Three leads leave a hollow shaft that swings 120° either way, and 135° at its stops. They must wind on and off as it swings, bending but never twisting.

Datum: the rear face of a cam on the shaft, and the shaft's axis.
- Cam: four M3 threads at 21 either side, 13 above and below. Its boss has a radius of 29.
- The 27 mm shaft stands out 2 mm. The leads come from its 20 bore and are held by a 12 mm clip under one of the M3 screws.
- Leads: 6.5 and 5.5 side by side, a 3 mm one on top. Moving bend radius of the 6.5 lead's centre: at least 7.5 diameters.
- Outside the boss, fixed parts reach 4.5 behind the datum. A back panel is at 25.
- The fixed end of the loop comes within 60 of the axis.
- Dry; 200 a year.

The thickest lead sets the size: 7.5 x 6.5 = 49 mm to its centre, so the winding rim has a radius of 45.75. The lane is 13 wide for the 12 mm pair. Flanges of 56 radius reach past the earth lead on top and stay 4 inside the loop's fixed end.

Acetal lets the jackets slide as they wind. At 200 a year I turn it from rod on both sides and mill the opening and holes, with no mould.

A boss of 29 radius bears on the cam. The drum widens only at 5.5 behind the datum, 1 mm clear of the fixed parts, and ends at 23, 2 mm from the panel.

The inside is hollow to 42 radius, so the leads can curve out from the shaft and be clipped to the web. One side of the rim is cut away beyond 32 from the axis, which is where they pass out to the lane. The bore's edge has a 2.5 chamfer where they leave. The leads lie over one of the opening's edges where they run onto the rim, and a sharp one can chafe their jackets, so the rim's ends are rounded to 1 mm inside and out. The flanges' ends stand 0.5 mm off the 12 mm pair on either side, and their edges are broken by hand.

The model, in CadQuery:

```python
"""Cable drum. The leads are clipped to its web, pass out by the window in its rim, and wind on and off its lane, so that they bend and never twist.

Y runs backward along the shaft's axis, and Z is up; the cam's rear face is at Y = 123.
"""

import cadquery as cq

LEAD_IN = 0.5
CLEARANCE = {3: 3.4, 4: 4.5, 5: 5.5, 6: 6.6, 8: 9.0}
TAIL_D = 27
CAM_Y = 111
CAM_T = 12
CAM_BASE_R = 29
CAM_BACK = CAM_Y + CAM_T
POWER_D = 6.5
CLIP_REACH = 13
DRUM_FRONT, DRUM_WEB, DRUM_LANE, DRUM_BACK, DRUM_FLANGE_R, DRUM_INSIDE_R, DRUM_WINDOW = 128.5, 130.5, (131, 144), 146, 56, 42, 32
EXIT_R = 21
WIND_R = 49
DRUM_EDGE_R = 1  # of the rim's ends at the window, over which the leads pass

C = LEAD_IN
DRUM_BORE, DRUM_RIM_R = TAIL_D + 0.1, WIND_R - POWER_D / 2
DRUM_SECTION = [
    (DRUM_BORE / 2 + C, CAM_BACK),
    (CAM_BASE_R - C, CAM_BACK),
    (CAM_BASE_R, CAM_BACK + C),
    (CAM_BASE_R, DRUM_FRONT),
    (DRUM_FLANGE_R - C, DRUM_FRONT),
    (DRUM_FLANGE_R, DRUM_FRONT + C),
    (DRUM_FLANGE_R, DRUM_WEB),
    (DRUM_BORE / 2 + 2.5, DRUM_WEB),
    (DRUM_BORE / 2, DRUM_WEB - 2.5),
    (DRUM_BORE / 2, CAM_BACK + C),
]
DRUM_RINGS = [(DRUM_FLANGE_R, DRUM_WEB, DRUM_LANE[0]), (DRUM_RIM_R, *DRUM_LANE), (DRUM_FLANGE_R, DRUM_LANE[1], DRUM_BACK)]  # radius, from, to


def drum_ring(r, start, end):
    """A layer of the rim or a flange, open at the window, with its ends rounded."""
    plane = cq.Workplane("XZ", origin=(0, start, 0))
    window = (
        plane.center(-DRUM_WINDOW - DRUM_FLANGE_R / 2, 0)
        .rect(DRUM_FLANGE_R, 2 * DRUM_FLANGE_R)
        .extrude(start - end)
    )
    return (
        cq.Workplane("XZ", origin=(0, start, 0))
        .circle(r)
        .circle(DRUM_INSIDE_R)
        .extrude(start - end)
        .cut(window)
        .edges("|Y")
        .edges("<X")
        .fillet(DRUM_EDGE_R)
    )


part = cq.Workplane("XY").polyline(DRUM_SECTION).close().revolve(360, (0, 0, 0), (0, 1, 0))
for r, start, end in DRUM_RINGS:
    part = part.union(drum_ring(r, start, end))
part = part.faces(">Y").edges().chamfer(LEAD_IN)

cam_screws = (
    cq.Workplane("XZ", origin=(0, DRUM_WEB, 0))
    .rarray(2 * EXIT_R, 2 * CLIP_REACH, 2, 2)
    .circle(CLEARANCE[3] / 2)
    .extrude(DRUM_WEB - CAM_BACK)
)

result = part.cut(cam_screws)
```
